Seal the service opening in a robot's elbow, behind which motors, belts and plugs sit, against coolant splashes and oil mist. The opening is a band round five circles, given as x, y, radius in mm: (-2, -14, 22), (104, -24, 24), (100, 66, 20), (58, 82, 20) and (-6, 82, 20). A cast cover is drawn down by eight M4 screws at (-20, -38), (50, -48), (128, -44), (132, 18), (114, 89), (40, 109), (-26, 101) and (-32, 22). Their holes are tapped through into the elbow, and the threads are sealed with compound. Both faces are machined flat and reach 14 mm beyond the opening; the cover's seat allows 0.8 mm between them. Fitters open it for repairs. Yearly need: 1,500.

Oil mist rules out natural rubber, so this is nitrile. Both faces are flat, and a plain sheet seals them without a groove. It is stamped out with a steel-rule die, a cheap tool for an outline this irregular.

The sheet is 1 mm thick and is squeezed to 0.8 mm, a fifth of its thickness.

The inner edge follows the opening. The outer edge runs 14 mm outside it, the full width of the faces, so the screws pass through about the middle of the band. With 4.5 mm holes at least 3.5 mm of rubber is left on either side of every screw, and the seal isn't broken there. What creeps down the screws themselves is stopped by the compound on their threads, which fitters must renew whenever they refit the cover. The screws also hold the sheet in place while the cover goes on.

CAD program (FreeCAD, mm):

```python
"""Elbow gasket."""

import math
import FreeCAD as App
import Part
from FreeCAD import Vector

GASKET_SHEET = 1
CLEARANCE = {3: 3.4, 4: 4.5, 5: 5.5, 6: 6.6, 8: 9, 10: 11}


def outline(corners, inset=0.0):
    """The face inside a band that is laid anticlockwise round circles (u, v, r)."""
    normals, arcs = [], []
    for a, b in zip(corners, corners[1:] + corners[:1]):
        normals.append(math.atan2(b[1] - a[1], b[0] - a[0]) - math.acos((a[2] - b[2]) / math.dist(a[:2], b[:2])))
    for (u, v, r), start, end in zip(corners, normals[-1:] + normals, normals):
        turn = (end - start) % math.tau
        radius = r - inset
        arcs.append([Vector(u + radius * math.cos(start + turn * k), v + radius * math.sin(start + turn * k), 0) for k in (0, 0.5, 1)])
    edges = []
    for a, b in zip(arcs, arcs[1:] + arcs[:1]):
        edges += [Part.Arc(*a).toShape(), Part.LineSegment(a[2], b[0]).toShape()]
    return Part.Face(Part.Wire(edges))


ELBOW_WINDOW = [(-2, -14, 22), (104, -24, 24), (100, 66, 20), (58, 82, 20), (-6, 82, 20)]
ELBOW_COVER_SCREWS = [(-20, -38), (50, -48), (128, -44), (132, 18), (114, 89), (40, 109), (-26, 101), (-32, 22)]
thickness = GASKET_SHEET
inset = -14

plate = outline(ELBOW_WINDOW, inset).extrude(Vector(0, 0, thickness))
window = outline(ELBOW_WINDOW).extrude(Vector(0, 0, thickness))
plate = plate.cut(window)
for x, y in ELBOW_COVER_SCREWS:
    plate = plate.cut(Part.makeCylinder(CLEARANCE[4] / 2, thickness + 2, Vector(x, y, -1)))

result = plate
Part.show(result)
```
